This is the last shaft before the output wheel that tilts a robot's tool. It carries the highest tooth load in the wrist.

- Zero is the outer face of the first bearing. Bearings 25 × 52 × 15 stand at 0 to 15 and 82 to 97, in seats that let the centre distance be trimmed.
- Output wheel: 43 teeth, module 4, 20°, profile shift −0.4, at 17 to 55, centre distance 112.
- The wheel that drives the shaft takes 57 to 79. It is fitted from the far end, and its bore and fixing are yours to choose.
- Output torque 1,300 N m rated and 2,000 N m peak, reversing, at 20 rpm of the output wheel.
- Runs in gear oil; no play is allowed between shaft and driving wheel.

Quantity: 400 a year.

Tooth load decides the material. At peak the output wheel pushes with 2,000 / 0.086 = 23 kN, and at rated torque the flanks bear an estimated 1,360 MPa. Through-hardened steel would pit, so this is 16MnCr5, case-hardened, then ground.

The centre distance gives 13 teeth of module 4, shifted by +0.4, with tips at 63.2 and a root of 45.2. The full teeth run from 17 to 57 and cover the wheel's whole width. From 57 to 79 the same teeth are turned down to 56.05 and become the driving wheel's spline, 0.05 tight in a 56.00 hub. The step between the two stops the hub.

One hobbing pass cuts both, because the 33 mm necks at each end lie below the root. Peak torque in the shaft is 2,000 × 13 / 43 = 605 N m, or 33 MPa at the root section. The journals are ground to 25.01.

The model, in CadQuery:

```python
"""Second shaft 5. z runs along the shaft toward its far end, and the brief's zero lies at z = 108."""

import math
import cadquery as cq

BACKLASH, SET_BACKLASH = 0.08, 0.04  # of a mesh: on fixed centres, and where eccentric rings set it
K5, N6 = 0.01, 0.05  # added to the diameter: of the bearing journals, and of the spline where it grips the hub


class Gear:
    """The flanks are ground after hardening."""

    def __init__(self, module, teeth, shift, start, end, backlash=BACKLASH):
        self.module, self.teeth, self.shift = module, teeth, shift
        self.start, self.end, self.backlash = start, end, backlash


def polar(radius, angle):
    return radius * math.cos(math.radians(angle)), radius * math.sin(math.radians(angle))


def tip(gear):
    return gear.module * (gear.teeth + 2 + 2 * gear.shift)


def spline(pinion):
    """Minor and major diameter of the spline that a pinion's teeth make where they are turned down."""
    return pinion.module * (pinion.teeth - 0.6), pinion.module * (pinion.teeth + 1)


NJ205 = (25, 52, 15)
CHEEK_FLOOR = 123
GEAR_ROOF = 190
PINION5B = Gear(4, 13, 0.4, 125, 187, SET_BACKLASH)
WHEEL5B = Gear(2, 84, -0.4, 165, 187)
PRESSURE = math.radians(20)


def half_tooth(gear, r):
    """Half the angle that an involute tooth takes at radius r. Each gear of a mesh gives half the backlash."""
    pitch, involute = gear.module * gear.teeth / 2, lambda angle: math.tan(angle) - angle
    thick = gear.module * (math.pi / 2 + 2 * gear.shift * math.tan(PRESSURE)) - gear.backlash / 2
    return math.degrees(thick / (2 * pitch) + involute(PRESSURE) - involute(math.acos(min(pitch * math.cos(PRESSURE) / r, 1))))


def tooth_spaces(gear):
    """What is cut away around involute teeth, one of them on +x."""
    pitch = gear.module * gear.teeth / 2
    base, root, top = pitch * math.cos(PRESSURE), pitch + gear.module * (gear.shift - 1.25), tip(gear) / 2 + 0.05
    low = max(base, root + 0.5 * gear.module)  # where the root fillet ends
    radii = [low + (top - low) * part for part in (0, 0.1, 0.35, 0.65, 1)]
    step = 360 / gear.teeth
    foot = half_tooth(gear, root) + math.degrees((0.23 - gear.shift / 6) * gear.module / root)
    edges = []
    for k in range(gear.teeth):
        up, down = (
            [cq.Vector(*polar(r, k * step + side * half_tooth(gear, r)), gear.start) for r in radii] for side in (-1, 1)
        )
        feet = [cq.Vector(*polar(root, k * step + a), gear.start) for a in (-foot, foot, step / 2, step - foot)]
        edges += [
            cq.Edge.makeTangentArc(up[0], up[0] - up[1], feet[0]),
            cq.Edge.makeSpline(up),
            cq.Edge.makeLine(up[-1], down[-1]),
            cq.Edge.makeSpline(down[::-1]),
            cq.Edge.makeTangentArc(down[0], down[0] - down[1], feet[1]),
            cq.Edge.makeThreePointArc(*feet[1:]),
        ]
    rim = cq.Wire.makeCircle(top + 1, cq.Vector(0, 0, gear.start), cq.Vector(0, 0, 1))
    return cq.Solid.extrudeLinear(rim, [cq.Wire.assembleEdges(edges)], cq.Vector(0, 0, gear.end - gear.start))


journal = (NJ205[0] + K5) / 2
shoulder = 33 / 2
teeth = tip(PINION5B) / 2
hub_seat = (spline(PINION5B)[1] + N6) / 2
start, end = CHEEK_FLOOR - NJ205[2], GEAR_ROOF + NJ205[2]
edge = 0.5

# (radius, z) along the turned steps, with the edges that stand out chamfered
profile = [
    (0, start),
    (journal - edge, start),
    (journal, start + edge),
    (journal, CHEEK_FLOOR),
    (shoulder - edge, CHEEK_FLOOR),
    (shoulder, CHEEK_FLOOR + edge),
    (shoulder, PINION5B.start),
    (teeth - edge, PINION5B.start),
    (teeth, PINION5B.start + edge),
    (teeth, WHEEL5B.start - edge),
    (teeth - edge, WHEEL5B.start),
    (hub_seat, WHEEL5B.start),
    (hub_seat, WHEEL5B.end - edge),
    (hub_seat - edge, WHEEL5B.end),
    (shoulder, WHEEL5B.end),
    (shoulder, GEAR_ROOF - edge),
    (shoulder - edge, GEAR_ROOF),
    (journal, GEAR_ROOF),
    (journal, end - edge),
    (journal - edge, end),
    (0, end),
]

blank = cq.Workplane("XZ").polyline(profile).close().revolve(360, (0, 0, 0), (0, 1, 0))

result = blank.cut(cq.Workplane(obj=tooth_spaces(PINION5B)))
```
